A control rod has to be hooked to the output shaft of a hobby servo, wherever round the shaft the builder wants it, to within 2 degrees. Taking the shaft's end as datum: its 23-tooth spline, 5.8 mm over the teeth and 5.2 at the roots at its foot and 0.12 less on both at its end, runs 3.5 mm down from there, and the fixed case lies 3.7 mm down. A 2.6 mm screw with a head 4.9 mm across and 2.2 high enters the shaft's end. The rod pulls with 12 N steadily and must move at least 9 mm over 90 degrees of swing, while the shaft gives 0.1 N m steady and 0.29 stalled. The builder drills the rod's hole. Fuel and 60 C occur, and 200,000 are needed yearly.

Travel wants the rod at least 6.4 mm out, and torque wants it no further than 8.3, so I mark it at 7.5 mm. The builder may choose any bearing, hence a full disc and not an arm: 21 mm across, which leaves 3 mm beyond the hole's centre, and 2 mm thick.

Eight shallow dimples show where to drill. Eight shares no factor with the 23 teeth, so turning the disc on the spline gives 184 bearings, 2 degrees apart.

Acetal drills cleanly and lets a steel rod turn in it without grease. The hub is 8.4 mm across and covers the whole spline but its last 0.2 mm, stopping 0.4 mm above the case. Its socket is 0.01 mm tighter than the shaft, on the radius, so there is no rattle. The screw head sinks into a recess 1.8 mm deep, and the 1 mm of floor below is clamped on the shaft's end. The mould parts at the disc's underside.

The part in CadQuery (millimetres):

```python
"""Horn. It stands on its hub at z = 0, with the shaft's end at z = 3.3. SPLINE_TOP, HORN_TOP and HORN_HUB_Z count from the servo's underside."""

import math

import cadquery as cq

EDGE = 0.5
LEAD_IN = 0.3
BREAK = 0.2
PLAY = 0.1
SPLINE_TEETH, SPLINE_D, SPLINE_ROOT, SPLINE_L, SPLINE_TOP = 23, 5.8, 5.2, 3.5, 44.2  # 23-tooth servo spline
SPLINE_TAPER, SPLINE_GRIP = 0.06, 0.01  # its draft, and how much tighter the horn is, on the radius: 25 N push it on
HORN_D, HORN_T, HORN_TOP, HORN_EDGE = 21, 2, 47, 0.8
HORN_HUB_D, HORN_HUB_Z, HORN_HOLE = 8.4, 40.9, 2.9
HORN_LAND = 3.6  # the screw clamps this ring on the shaft's end; a groove round it clears the gate marks
RECESS_D, RECESS_DEPTH = 5.4, 1.8
DIMPLES, DIMPLE_R, DIMPLE_D, DIMPLE_DEPTH, DIMPLE_FIRST = 8, 7.5, 1.4, 0.15, 31  # where the user drills for the rod


def spline_outline(grow=0):
    """The serrations that the output shaft and the horn share."""
    step = math.radians(360 / SPLINE_TEETH)
    return [((d / 2 + grow) * math.cos(step * (k + at)), (d / 2 + grow) * math.sin(step * (k + at)))
            for k in range(SPLINE_TEETH)
            for d, at in ((SPLINE_ROOT, -0.39), (SPLINE_D, -0.12), (SPLINE_D, 0.12), (SPLINE_ROOT, 0.39))]


top, shaft_end = HORN_TOP - HORN_HUB_Z, SPLINE_TOP - HORN_HUB_Z

hub = cq.Solid.makeCone(HORN_HUB_D / 2 - 0.1, HORN_HUB_D / 2, top - HORN_T)
horn = (
    cq.Workplane("XY", origin=(0, 0, top - HORN_T))
    .circle(HORN_D / 2)
    .extrude(HORN_T, taper=2)
    .faces(">Z").edges().fillet(HORN_EDGE)
    .union(cq.Workplane(obj=hub))
    .edges("%CIRCLE").filter(lambda e: abs(e.radius() - HORN_HUB_D / 2) < 0.01)
    .fillet(EDGE)
)

spline = (
    cq.Workplane("XY", origin=(0, 0, shaft_end - SPLINE_L))
    .polyline(spline_outline(-SPLINE_GRIP)).close()
    .workplane(offset=SPLINE_L)
    .polyline(spline_outline(-SPLINE_GRIP - SPLINE_TAPER)).close()
    .loft(ruled=True)
)
groove = (
    cq.Workplane("XY", origin=(0, 0, shaft_end))
    .circle(SPLINE_ROOT / 2 - PLAY)
    .circle(HORN_LAND / 2)
    .extrude(BREAK)
)
mouth = cq.Solid.makeCone(SPLINE_D / 2 + 0.1, SPLINE_ROOT / 2 - 0.1, 0.5)
horn = horn.cut(spline).cut(groove).cut(cq.Workplane(obj=mouth))

dimple = cq.Solid.makeCone(DIMPLE_D / 8, DIMPLE_D / 2, DIMPLE_DEPTH)
dimples = (
    cq.Workplane("XY", origin=(0, 0, top - DIMPLE_DEPTH))
    .polarArray(DIMPLE_R, DIMPLE_FIRST, 360, DIMPLES)
    .eachpoint(lambda loc: dimple.moved(loc))
)
result = (
    horn.faces(">Z").workplane(origin=(0, 0, top))
    .cboreHole(HORN_HOLE, RECESS_D, RECESS_DEPTH)
    .cut(dimples)
    .faces(">Z").edges("%CIRCLE").filter(lambda e: abs(e.radius() - RECESS_D / 2) < 0.01)
    .fillet(LEAD_IN)
)
```
